We need a stem that carries an air piston's push into a vacuum valve's linkage. It slides 17.9 mm, 100,000 times.

Positions are from the link pin's axis, toward the piston, with the valve open:
- Link: 4 mm thick, 8 mm wide eye on a 3.96 mm pin. It swings up to 26° off the stem's axis.
- Bellows: 24 mm outside, 15 mm bore. It ends at 25.7 mm and must close on the stem leak-tight, air inside and vacuum outside. The tube round it has a 26 mm bore.
- Guide: a 10 mm bronze bore from 27.2 to 56.2 mm, which may be 0.04 mm tighter once fitted. An O-ring in the cylinder's floor seals on the stem at 58.1 to 60.7 mm.
- Piston: starts at 79.8 mm with a 10 mm socket, 8 mm deep, sealed by an O-ring. An M6 thread follows to 95.3 mm, then a 3 mm lock nut. The piston's position is set by screwing it, about 1 mm either way.

Design for a push of 1580 N, which the 54 mm piston gives at the highest air pressure, 6.9 bar. Vacuum is 1e-9 mbar, bakes are at 150 °C, and we build 400 a year.

Part of this stem is vacuum wall, so I make it in one piece from fork to thread, about 104 mm long. The 24 mm disc that closes the bellows is turned from the same bar, which leaves the bellows' own weld as the only joint to leak. The bar is 17-4PH stainless steel, bought already aged to H1025, so no hardening follows that could warp the stem. It welds to the bellows and needs no coating in vacuum.

The shaft is 9.92 mm, so it keeps 0.04 mm of play in the tightest guide. The stem takes the piston's whole push if the linkage jams, or if the piston is screwed so that the linkage stops first. The slanting link then pushes sideways with at most 1580 × tan 26° = 770 N, about 45 mm ahead of the guide when shut. On a section modulus of 96 mm³ that is about 361 MPa. 304 yields at about 205 MPa, so a stem of 304 would stay bent. 17-4PH aged to H1025 yields at about 1000 MPa, so this one springs back.

The fork's slot is 4.2 mm wide, 0.1 mm clear on each side of the link, and runs 5.5 mm past the pin so the 4 mm eye radius can turn.

At the other end the shoulder enters the piston's socket by 6.5 mm and stops 1.5 mm short of its bottom, which leaves room to adjust. The push therefore passes through the 4.5 mm thread relief: 1580/15.9 = 99 MPa.

CAD program (build123d, mm):

```python
"""Stem. One piece from the fork to the piston, of 17-4PH aged to H1025."""

from math import acos, cos, hypot, radians, sin, sqrt
from build123d import *

EDGE = 0.3
SIDE = 0.1
CASE_T = 25
CASE_WALL = 2.5
CASE_END = 115.5
LANDING_H = 1.5
OFFSET = 10.2                                             # the stem lies under the case's middle
FOOT_X = -60.5
CYL_FLOOR = 7.8
LID_SEAT = 47.2
RELIEF = 1.5
ROD_IN = 6.5
ROD_THREAD = 6
ROD_THREAD_L = 13
CAP_X = -52
BELLOWS_D = 24
BELLOWS_L = 20
STEM_D, DISC_T = 10, 2
STEM_PLAY = 0.08                                          # pressing the bushing in takes up to 0.04 of it
FORK_NOSE, FORK_DEEP, FORK_EDGE = 4.5, 10, 1.5
GATE_T = 2.7
GATE_GAP = 0.2
GIVE = 0.1                                                # the lift that is lost under load, in the play of wheels and rollers
PIN_D = 4
PIN_UP = 4.2
WHEEL_D = 19.6
TOGGLE_L = 11
FORE_L = 18.5
PIVOT_Y = -5.6
AFT_PIN = 8.5
UPPER_L, LOWER_L, STEM_LINK_L, DRIVE_AT = 41, 25, 16, 18
THICK = 4
LOCK = 5
ANCHOR_Z = -23
SEAT_Y = CASE_T / 2 - CASE_WALL
SLOT = THICK + 2 * SIDE
AXLE_Y = WHEEL_D / 2 - SEAT_Y
DROP = AXLE_Y - PIVOT_Y
RISE_SHUT = SEAT_Y - GATE_GAP + GIVE - GATE_T - PIN_UP - AXLE_Y


def run(length, rise):
    return sqrt(length ** 2 - rise ** 2)


def push_x(rise):
    """Where the carriage is pushed, with the front wheels on the end wall and the centre pin at this rise."""
    return CASE_END - LANDING_H - WHEEL_D / 2 - run(FORE_L, rise) - run(TOGGLE_L, DROP + rise) - AFT_PIN


PUSH_SHUT = push_x(RISE_SHUT)
REACH = hypot(UPPER_L + LOWER_L * cos(radians(LOCK)), LOWER_L * sin(radians(LOCK)))
ANCHOR_X = PUSH_SHUT - run(REACH, ANCHOR_Z)
DRIVE_Z = ANCHOR_Z + DRIVE_AT
FORK_X = ANCHOR_X - run(STEM_LINK_L, DRIVE_Z + OFFSET)


def stroke(rise, knee=-1):
    """The stem's travel that folds the carriage to this rise; knee is 1 past centre."""
    reach = hypot(push_x(rise) - ANCHOR_X, ANCHOR_Z)
    swing = acos(-ANCHOR_Z / reach) + knee * acos((UPPER_L ** 2 + reach ** 2 - LOWER_L ** 2) / (2 * UPPER_L * reach))
    return ANCHOR_X + DRIVE_AT * sin(swing) - run(STEM_LINK_L, ANCHOR_Z + DRIVE_AT * cos(swing) + OFFSET) - FORK_X


STROKE = stroke(RISE_SHUT, 1)
DISC_Z = FORK_X - CAP_X - BELLOWS_L
PISTON_L = LID_SEAT - CYL_FLOOR - STROKE
PISTON_X = FOOT_X - LID_SEAT + PISTON_L
STEM_L = FORK_X - PISTON_X + ROD_IN
CUT, UP = Mode.SUBTRACT, (Align.CENTER, Align.CENTER, Align.MIN)


def disc(d, z0, z1, mode=Mode.ADD):
    """A round boss, or a bore, from z0 to z1."""
    with Locations((0, 0, (z0 + z1) / 2)):
        Cylinder(d / 2, abs(z1 - z0), mode=mode)


def rims(piece, *circles):
    """The round edges of these (diameter, z)."""
    return [e for e in piece.edges().filter_by(GeomType.CIRCLE) for d, z in circles
            if abs(2 * e.radius - d) < 0.01 and abs(e.arc_center.Z - z) < 0.01]


end = STEM_L + ROD_THREAD_L
with BuildPart() as p:
    disc(STEM_D - STEM_PLAY, -FORK_NOSE, STEM_L)
    disc(BELLOWS_D, DISC_Z - DISC_T, DISC_Z)
    disc(ROD_THREAD - RELIEF, STEM_L, STEM_L + RELIEF)
    disc(ROD_THREAD, STEM_L + RELIEF, end)
    chamfer(rims(p, (STEM_D - STEM_PLAY, -FORK_NOSE)), FORK_EDGE)
    chamfer(rims(p, (STEM_D - STEM_PLAY, STEM_L), (ROD_THREAD, end)), 2 * EDGE)
    with Locations((0, 0, -FORK_NOSE)):
        Box(STEM_D, SLOT, FORK_DEEP, align=UP, mode=CUT)
    with Locations(Rot(90, 0, 0)):
        Hole(PIN_D / 2)

result = p.part
```
